When a robot docks onto a tool, two of these set the tool's exact place and angle. They stay in the robot half and point down.

Requirements, from the robot half's coupling face (mm):
- Above the face: a hole Ø12, 8 deep, with an M3 thread continuing upwards from its floor on the same axis.
- Below the face, in the tool: a hardened bushing, bore Ø12, 12 long, with a 1 mm chamfer at its mouth, then clear room to 17 deep.
- The tool may arrive 1 mm off and must end within 0.06 mm of centre.
- Side load up to 300 N; thousands of dockings, with a trace of grease.
- Must be replaceable from the coupling side.
- 100 a year.

Sliding wear at a close fit decides the material: O1 tool steel, turned, hardened and ground.

The cylinder is Ø11.95, so it can sit at most 0.025 mm off centre in the bushing and as much in its seat, 0.05 mm together. It runs only 5 mm below the face. From there the pin tapers over 10 mm to a Ø9 tip. Against the chamfered Ø14 mouth that leaves 2.5 mm all round, well over the 1 mm needed, and the close fit begins only in the last 4 mm of docking.

The tip stands 15 mm out, 2 mm short of the end of the room in the tool.

The upper 8 mm stands in the seat, with a 0.5 mm lead-in chamfer. An M3 screw goes through the whole pin from the tip, its head sunk 3.5 mm, so a worn pin comes out from the coupling side. Once the play is taken up, side load goes through the seat, not the screw.

The model, in build123d:

```python
"""Alignment pin."""

from build123d import *

CLEAR = {2: 2.4, 2.5: 2.9, 3: 3.4, 4: 4.5, 5: 5.5, 6: 6.6, 8: 8.7}
SINK = {2: 4.2, 3: 6, 4: 8, 5: 9.5, 6: 11, 8: 13.6}  # counterbores
LEAD = 0.5  # lead-in chamfer
PIN_D = 12
PIN_PLAY = 0.05
PIN_SEAT = 8
PIN_OUT = 15
PIN_LAND = 5
PIN_TIP = 9
PIN_SINK = 3.5


def counterbored(size, depth):
    CounterBoreHole(CLEAR[size] / 2, SINK[size] / 2, depth)


def section(points):
    """The half section (radius, height) of a turned piece."""
    with BuildSketch(Plane.XZ) as half:
        with BuildLine():
            Polyline(points, close=True)
        make_face()
    return half.sketch


def under(points, z):
    return [Location((x, y, z), (180, 0, 0)) for x, y in points]


PIN_R = (PIN_D - PIN_PLAY) / 2
PIN_FLANK = [(PIN_TIP / 2, -PIN_OUT), (PIN_R, -PIN_LAND), (PIN_R, PIN_SEAT - LEAD), (PIN_R - LEAD, PIN_SEAT)]

with BuildPart() as pin:
    revolve(section([(0, -PIN_OUT), *PIN_FLANK, (0, PIN_SEAT)]), Axis.Z)
    with Locations(*under([(0, 0)], -PIN_OUT)):
        counterbored(3, PIN_SINK)

result = pin.part
```
